- Carries an air cylinder's force from the piston to the customer's load, over a 70.5 mm travel.
- Datum: the shoulder behind the customer's thread, piston side positive. Ahead of it, M12 × 1.25, 24 long; behind it, 13 mm flats for a spanner.
- Runs in a 16 mm bush, 20 long, and a lip seal that is pushed on over the flats. With the rod out, the bush's middle is at 103.
- A plastic cushion boss, bore 14.15, sits from 116 to 141.7, 0.3 mm short of the piston. It must be located but not clamped hard.
- The piston, bore 11, lies from 142 to 163.5. Its O-ring leaves 10.3 mm free before the rod enters.
- A nut, M10 × 1.25, tapped 18 deep, bears on the piston at 163.5 with 7.5 kN.
- 1,508 N push, 5 kN snatch at the stops, 50 N sideways at the tip.
- Damp halls; 20,000 a year.

The threads stay bare in damp air, so I choose tempered 420 stainless, turned from bar. The shaft is ground to 15.93 mm, then hard-chromed to 15.97, which leaves 0.03 mm in the bush.

From the piston end the rod steps up so that everything slides on. The M10 thread passes through the seated O-ring without touching it. A 10.96 mm land then centres the piston. The 14 mm seat carries the boss, and its end face at 142 takes the piston's clamp load, metal to metal. The full shaft begins at 116 and locates the boss.

The thinnest section is the 8.2 mm relief by the M10 thread. Even if preload and snatch added up fully, 12,500 N/52.8 mm² = 237 MPa. Side load bends the shaft by 50 × 127 = 6,350 N mm; even if all of that reached the 14 mm seat, it would give 24 MPa.

The flats run out in 30° ramps that lift the seal's lips during fitting.

The part in build123d (millimetres):

```python
"""Piston rod."""

from math import radians, tan
from build123d import *

BORE = 40
STROKE = 70
TRAVEL = STROKE + 0.5  # the standard allows +2/0 on the stroke
LENGTH = 105 + STROKE  # between the mounting faces
ROD_OUT = 30
END_D = 12
END_L = 24
FLATS_AF, FLATS_L = 13, 6.5
CAP_L = 33
SPIGOT_L = 6
BUSH_ID = 16
BARREL_L = LENGTH - 2 * CAP_L
LEAD_L = 1.5
LEAD_ANGLE = 25
LAND = 1.4
RING_PLAY = 0.25
CUP_W = 3.25
MAGNET_W = 3
WEAR_W = 4
STEM_D = 11
STEM_PLAY = 0.04
MAGNET_Z = 2 * LAND + CUP_W + RING_PLAY
WEAR_Z = MAGNET_Z + MAGNET_W + RING_PLAY + LAND
REAR_CUP_Z = WEAR_Z + WEAR_W + RING_PLAY + LAND
PISTON_L = REAR_CUP_Z + CUP_W + RING_PLAY + LAND
SEAT_D = 14
BOSS_L = 26
BUFFER_L = (BARREL_L - TRAVEL - PISTON_L) / 2 - SPIGOT_L
ROD_PLAY, CHROME = 0.03, 0.02  # f8 as plated
ROD_D = BUSH_ID - ROD_PLAY - 2 * CHROME
RAMP_L, RAMP_ANGLE = 1.7, 30  # lifts the seal's lips off the flats
RELIEF_L, RELIEF_DEPTH = 3, 0.9
STEM_THREAD_D, STEM_THREAD = 10, 15  # passes clear through the seated stem O-ring
CAP_END = CAP_L + SPIGOT_L
PISTON_Y = CAP_END + BUFFER_L + TRAVEL  # the piston's front face, retracted
STEM_Z = PISTON_Y + ROD_OUT
ROD_END = STEM_Z + PISTON_L + STEM_THREAD - 1
LAND_END = ROD_END - STEM_THREAD - RELIEF_L


def taper(length, angle):
    """What a diameter changes over this length of cone."""
    return 2 * length * tan(radians(angle))


LEAD = taper(LEAD_L, LEAD_ANGLE)
STEM_FIT = STEM_D - STEM_PLAY
RAMP_AF = ROD_D - taper(RAMP_L, RAMP_ANGLE)
ROD_FRONT = [(END_D - 2 * RELIEF_DEPTH, -END_L), (END_D, RELIEF_DEPTH - END_L), (END_D, 0), (ROD_D - LEAD, 0), (ROD_D, LEAD_L)]
ROD_REAR = [(STEM_THREAD_D - 2 * RELIEF_DEPTH, ROD_END), (STEM_THREAD_D, ROD_END - RELIEF_DEPTH), (STEM_THREAD_D, LAND_END),
            (STEM_FIT, LAND_END - LEAD_L), (STEM_FIT, STEM_Z), (SEAT_D, STEM_Z), (SEAT_D, STEM_Z - BOSS_L), (ROD_D, STEM_Z - BOSS_L)]
END_RELIEF = (END_D - 2 * RELIEF_DEPTH, -RELIEF_L, 0)
STEM_RELIEF = (STEM_THREAD_D - 2 * RELIEF_DEPTH, LAND_END, LAND_END + RELIEF_L)


def half_section(*contour):
    with BuildSketch(Plane.XZ) as sketch:
        Polygon(*[(d / 2, z) for d, z in contour], align=None)
    return sketch.sketch


def to_axis(*contour):
    """Half section of all that lies between a contour and the axis."""
    return half_section((0, contour[0][1]), *contour, (0, contour[-1][1]))


with BuildPart() as rod:
    revolve(to_axis(*ROD_FRONT, *ROD_REAR[::-1]))
    with BuildSketch(Plane.XZ), Locations(*[(d / 2, z) for d, z, _ in (END_RELIEF, STEM_RELIEF)]):
        RectangleRounded(ROD_D, RELIEF_L, RELIEF_DEPTH, align=Align.MIN)
    revolve(mode=Mode.SUBTRACT)
    side = half_section((FLATS_AF, 0), (BORE, 0), (BORE, FLATS_L + 2 * RAMP_L), (2 * ROD_D - RAMP_AF, FLATS_L + 2 * RAMP_L),
                        (RAMP_AF, FLATS_L), (FLATS_AF, FLATS_L))
    flat = extrude(side, ROD_D / 2, both=True, mode=Mode.PRIVATE)
    with PolarLocations(0, 2):
        add(flat, mode=Mode.SUBTRACT)

result = rod.part
```
